- Keeps a sheave centred between two welded cheeks; one spacer goes on each side of its bearing.
- Pin through the middle: Ø24.96.
- Bearing: 25.4 mm wide. Its inner ring stands still and is about 36.8 mm across; everything outside that turns.
- Gap between the cheeks: 40 mm nominal, but anything from 38 to 42 after welding.
- Shim rings 1 mm thick are at hand for the rest.
- Side load is slight, only from the chain or cable running a little askew.
- Indoors, lightly greased. 1,800 a year.

The narrowest gap sets the width. At 38 mm, the bearing leaves 12.6 mm, so two spacers of 6.2 mm just go in with 0.2 mm to spare. Wider gaps are filled with 1 mm shims: two at the nominal 40 mm, four at 42. One spacer size then serves every weldment, and nobody has to machine the cheeks' faces.

The outside is 32 mm, which keeps it on the standing inner ring and well clear of anything that turns. The bore is 25.2 mm, an easy slide over the pin even after plating.

With so little load, mild steel is enough. It is a plain ring turned and parted off from bar, then zinc plated.

The model, in CadQuery:

```python
"""Sheave spacer."""

import cadquery as cq

SHEAVE_BEARING = (25, 62, 25.4)
YOKE_GAP = 40
SHEAVE_SHIM = (25.1, 35, 1)  # none to four of them fill a welded gap of 38 to 42


def ring(inside, outside, width):
    return cq.Workplane("XY").circle(outside / 2).circle(inside / 2).extrude(width)


BEARING_HALF = SHEAVE_BEARING[2] / 2
SPACER = (25.2, 32, YOKE_GAP / 2 - BEARING_HALF - SHEAVE_SHIM[2] - 0.1)

result = ring(*SPACER)
```
